Cooling air enters and leaves our outdoor generator house through a duct at each end. Two of these parts, side by side, must keep rodents out of each duct. Each part passes 12 m³/s, at no more than 10 m/s through its openings.

The duct is 2,386 mm wide and 2,588 mm high, and each part covers half the width. It lies flat against the ends of horizontal sound splitters and is held by them. Their end faces are 90 mm high, run the full width and repeat every 259 mm. Measured from the duct's bottom edge, the middle of the lowest is at 140 mm. The intake has ten splitters. The discharge lacks the lowest and the highest, but must take the same part.

Leave no gap over 10 mm round the edges. Expect rain and outdoor air up to 40 °C. Quantity: 1,200 a year.

Air passage and rodents decide the openings. The screen is a flat sheet of 1.5 mm DC01 steel, 1,186 x 2,576 mm, with 27 windows of 370 x 171 mm. Steel mesh with 6 mm openings and 0.8 mm wire is spot-welded over them, on the face away from the splitters. Between the splitters this leaves 27 x 0.370 x 0.169 x (6 / 6.8)² = 1.31 m², so the air passes at 9.1 m/s.

Slots in the sheet alone would not do. Mice can pass gaps over 6 mm and rats gaps over 12 mm, so slots 17 mm high with 5 mm bars would pass enough air but let in both. Slots 6 mm high with the same 5 mm bars would leave 0.96 m² and need 12.5 m/s, over the limit.

The mesh is cut into nine strips of 1,164 x 195 mm, one for each row of windows. They lap 12 mm onto the sheet all round. The program builds the sheet; the mesh is bought by the roll and is not drawn.

The windows stand in nine rows of three. A row is 171 mm high and faces the 169 mm gap between two splitters. The 88 mm blank strips between rows lie on the splitters' end faces, where they are spot-welded. The mesh leaves the middle 64 mm of each strip bare for these welds. Blank sheet also closes the duct above and below the outer rows.

Upright strips 15 mm wide divide each row into three. The mesh is welded to them too, so its level wires span 370 mm. Wires spanning the full 1,140 mm would be (1,140 / 370)³ = 29 times as flexible.

Laser cutting needs no tool. The windows take 27 x 2 x (0.370 + 0.171) = 29 m of cut per screen, where slots 17 mm high would take 167 m. Punching should be priced for the windows. Paint protects the steel from rain, and goes on after both the mesh and the splitters are welded to the sheet, as spot welds need bare steel. A coat of 0.1 mm narrows the mesh's openings to 5.8 mm. That leaves 27 x 0.370 x 0.169 x (5.8 / 6.8)² = 1.23 m² and 9.8 m/s, still within the limit.

The part in FreeCAD (millimetres):

```python
"""Rodent screen. Its origin is level with the middle of the lowest splitter, 140 mm above the duct's bottom edge; z runs up."""

import FreeCAD as App
import Part
from FreeCAD import Vector

SHEET = 2  # 14 gauge
TANK_H = 630
BASE_H = 220
BASE_Z = TANK_H + BASE_H
END_TOP = 3440
END_H = END_TOP - SHEET - BASE_Z
BLADES = 9
BLADE_PITCH = 259
ROW_Z = [990 + BLADE_PITCH * k for k in range(BLADES + 1)]
SCREEN_W, SCREEN_T = 1186, 1.5
FRONT = Vector(1, 0, 0)


def spread(count, pitch, middle=0):
    return [middle + pitch * (k - (count - 1) / 2) for k in range(count)]


def rectangle(y, z, width, height):
    """Rectangular wire in the YZ plane, centred on (y, z)."""
    y0, y1 = y - width / 2, y + width / 2
    z0, z1 = z - height / 2, z + height / 2
    return Part.makePolygon([Vector(0, y0, z0), Vector(0, y1, z0), Vector(0, y1, z1), Vector(0, y0, z1), Vector(0, y0, z0)])


# Steel mesh with 6 mm openings and 0.8 mm wire is spot-welded over the windows; it is not drawn
windows = [rectangle(y, BLADE_PITCH * (k + 0.5), 370, 171) for y in spread(3, 385) for k in range(BLADES)]
rim = rectangle(0, BASE_Z + END_H / 2 - ROW_Z[0], SCREEN_W, END_H - 12)
screen = Part.makeFace([rim] + windows, "Part::FaceMakerBullseye").extrude(FRONT * SCREEN_T)

result = screen
Part.show(result)
```
